Signal wires run along the top of a round tool, 42 mm in diameter, under a ridge 20 mm wide whose top is 30 mm above the axis and whose upper corners are rounded to 6.5 mm, and this part must close the end of that run where the wires dive into the rear cap. From the cap's front face, the ridge reaches 4 mm back, the wire well is 11 mm wide and centred at 23 mm, and an M2.5 thread in the barrel's top stands at 33 mm. A swivelling plug collar begins at 52 mm, and the plug's underside is 31 mm above the axis at 36 mm and 29 mm at 51 mm. The part carries no load beyond handling, in a factory cell, and 150 are made a year.

It is a small hollow shape with a curved foot, at 150 a year, so I print it in PA12 powder and tumble it. A mould wouldn't pay.

The cover is 49 mm long, which leaves 3 mm to the plug's collar. Its hollow follows the ridge with 0.2 mm of room, so it slips over the ridge's last 4 mm and hides the joint. Side walls and flat roof are 1.3 mm thick, and the outside is 23 mm wide.

A roof kept at 31.5 mm would touch the plug. From about 18 mm back it slopes down, and ends 23.5 mm above the axis. The end wall is 2 mm thick. The foot is cut to the barrel's 42 mm, so it sits without a gasket.

One screw holds it, through a 7.6 mm pillar that stands on the barrel. The head is sunk in a 5 mm counterbore and bears on 3 mm of solid nylon, so tightening doesn't bend the roof. The pillar rises to 27.3 mm above the axis, into the sloping roof, and is trimmed flush with the roof's outside. A pillar 1 mm lower would need no trimming, but its front would stop short of the roof and leave a slit up to 0.4 mm high from the counterbore into the wire run.

CAD program (CadQuery, mm):

```python
"""Tail cover."""

import cadquery as cq

TOOL_D = 42
CAP_X = 737
RIDGE_W = 20
RIDGE_TOP = 30
RIDGE_R = 6.5
RIDGE_WALL = 1.3
TAIL_SCREW_X = 770
TAIL_L = 49

TOOL_R = TOOL_D / 2


def along_y(corners):
    return cq.Workplane("XZ").polyline(corners).close().extrude(RIDGE_W, both=True)


def ridge(grow, length):
    """The cable ridge, its section grown all round."""
    return (
        cq.Workplane("XY")
        .box(length, RIDGE_W + 2 * grow, RIDGE_TOP + grow, centered=(False, True, False))
        .edges("|X and >Z")
        .fillet(RIDGE_R + grow)
    )


HOOD_ROOM = 0.2
HOOD_SKIN = 0.2 + RIDGE_WALL


def ridge_shell(length, ramp, room):
    """A hood over the ridge: ramp is the side view that it is cut to, room that of its hollow."""
    hollow = ridge(HOOD_ROOM, length).intersect(along_y(room))
    return ridge(HOOD_SKIN, length).intersect(along_y(ramp)).cut(hollow)


top = RIDGE_TOP + HOOD_SKIN
screw_x = TAIL_SCREW_X - CAP_X
shell = ridge_shell(
    TAIL_L,
    [(0, 0), (TAIL_L, 0), (TAIL_L, TOOL_R + 2.5), (14, top + 1), (0, top + 1)],
    [(0, 0), (TAIL_L - 2, 0), (TAIL_L - 2, TOOL_R + 1.4), (12, top), (0, top)],
)

# into the sloping roof, so that no slit opens from the counterbore
pillar = cq.Workplane("XY", origin=(screw_x, 0, TOOL_R - 1)).circle(7.6 / 2).extrude(7.3)

cover = (
    shell.union(pillar)
    .cut(along_y([(14, top + 1), (TAIL_L, TOOL_R + 2.5), (TAIL_L, top + 1)]))  # trims the pillar flush with the roof
    .cut(cq.Workplane("YZ").circle(TOOL_R).extrude(TAIL_L))
)

# tail screw
result = (
    cover.copyWorkplane(cq.Workplane("XY", origin=(0, 0, top)))
    .pushPoints([(screw_x, 0)])
    .cboreHole(2.8, 5, 7.5, 14)
)
```
